- Takes the 72° steps of a five-slot star wheel to a coarse selector, which must move 36° each time.
- The selector's gear turns on an axis 246 mm away. It is 12 mm wide, and its teeth will be cut to match the pinion's.
- Pinion and star turn together on a 29.94 mm shaft. The star offers a flat face with three M6 threads on a radius of 36 mm. One thread lies in line with the middle of a locking hollow, and a pinion tooth must stand in that same line: it sets where the selector rests, and the selector's end stops allow an error of 1.4°.
- Each unit has two places. In the upper one there are 13 mm from that face to the flange of the next bearing, which is 46 mm across, and 17 mm to the housing's cast roof.
- In the lower one, the pinion's free face rests on a thrust washer, 37 mm across.
- Torque at the pinion: 15 N m, in either direction, for one slow step at a time.
- Mineral oil at up to 105 °C.
- 600 pinions a year.

Halving 72° to 36° needs a ratio of 1 to 2, and the axes are 246 mm apart. With module 4 the pair has 2 x 246 / 4 = 123 teeth, which divide into 41 and 82. Standard teeth then fit with no profile shift. Module 3 would ask for 54.7 teeth.

The load is light: 15 N m at the pitch radius of 82 mm is 183 N, or roughly 10 MPa at a tooth's root. Plain C45 does without hardening. The pinion is 12 mm wide, like its mate, which leaves 1 mm to the upper bearing's flange.

The screws lie outside that flange, under the housing's roof, which is 5 mm above the pinion. A cap screw's head is 6 mm high, and a button head of 3.3 mm would leave under 2 mm to a rough casting, so the three holes are countersunk for M6. The sinks begin 29 mm from the axis, outside the thrust washer's 18.5 mm, and leave it a whole face to run on.

The blank is laser cut, bored to 30 mm and hobbed on that bore, so the teeth run true to the shaft. The bore does not set them to the screw holes, though: they could stand half a pitch out, which is 2.2° at the selector, where the stops allow 1.4°. So the holes are drilled after hobbing, in a jig that takes its angle from the teeth, with one of them in line with a tooth. The other two cannot be, as 41 does not divide by three. A punch mark in that line, 2 mm across and 60 mm from the axis, tells the right hole from them. It is on the countersunk face, where it shows as the screws go in, and well outside the thrust washer. The marked hole goes over the star's thread that is in line with a hollow. That hollow must be the one in the lock when the gears are meshed with the selector on its middle tap. A step of 72° is 8.2 teeth, so two hollows further on the selector would rest 1.8° out. The pinion is a separate part because a hob could not cut teeth close beside the larger star.

The model, in FreeCAD:

```python
"""Star pinion."""

import math
import FreeCAD as App
import Part
from FreeCAD import Vector

SPINDLE_D = 30
GEAR_W = 12
MODULE = 4
STAR_TEETH = 41
MARK_R = 60
MARK_D = 2


def polar(r, angle, z=0):
    return Vector(r * math.cos(math.radians(angle)), r * math.sin(math.radians(angle)), z)


def circle_of(r, count, z=0):
    return [polar(r, 360 * k / count, z) for k in range(count)]


STAR_SCREWS = circle_of(36, 3, GEAR_W)  # drilled after hobbing, the first in line with a tooth


def countersink(m, depth, places):
    """Seats for ISO 10642 screws."""
    seats = []
    for place in places:
        shank = Part.makeCylinder(0.55 * m, depth, place - Vector(0, 0, depth))
        head = Part.makeCone(0.55 * m, 1.12 * m, 0.57 * m, place - Vector(0, 0, 0.57 * m))
        seats.append(shank.fuse(head))
    return seats


def gear_outline(module, teeth):
    """Involute teeth of 20 degrees, one on +x, thinned by 0.08 module for backlash."""
    pitch, pressure = module * teeth / 2, math.radians(20)
    base, tip, root = pitch * math.cos(pressure), pitch + module, pitch - module * 1.25
    start = max(base, root)

    def half(r):
        roll = math.acos(min(base / r, 1))
        return math.degrees((math.pi / 2 - 0.08) / teeth + math.tan(pressure) - pressure - math.tan(roll) + roll)

    radii = [start + (tip - start) * f for f in (0, 0.12, 0.35, 0.65, 1)]
    foot = half(start) + math.degrees(0.1 * (start - root) / root)

    def flank(a, way):
        """One side of a tooth, from the root up."""
        side = []
        if root < base:
            side.append(Part.LineSegment(polar(root, a + way * foot), polar(base, a + way * half(base))).toShape())
        curve = Part.BSplineCurve()
        curve.interpolate([polar(r, a + way * half(r)) for r in radii])
        side.append(curve.toShape())
        return side

    edges = []
    for k in range(teeth):
        a, step = 360 * k / teeth, 360 / teeth
        edges += flank(a, -1)
        edges.append(Part.Arc(polar(tip, a - half(tip)), polar(tip, a), polar(tip, a + half(tip))).toShape())
        edges += reversed(flank(a, 1))
        edges.append(Part.Arc(polar(root, a + foot), polar(root, a + step / 2), polar(root, a + step - foot)).toShape())
    return Part.Face(Part.Wire(edges))


def make_star_pinion():
    pinion = gear_outline(MODULE, STAR_TEETH).extrude(Vector(0, 0, GEAR_W))
    pinion = pinion.cut(Part.makeCylinder(SPINDLE_D / 2, GEAR_W))
    for seat in countersink(6, GEAR_W, STAR_SCREWS):
        pinion = pinion.cut(seat)
    # a punch mark shows which hole is in line with a tooth
    mark = Part.makeCone(0, MARK_D / 2, MARK_D / 2, Vector(MARK_R, 0, GEAR_W - MARK_D / 2))
    pinion = pinion.cut(mark)
    return pinion


result = make_star_pinion()
Part.show(result)
```
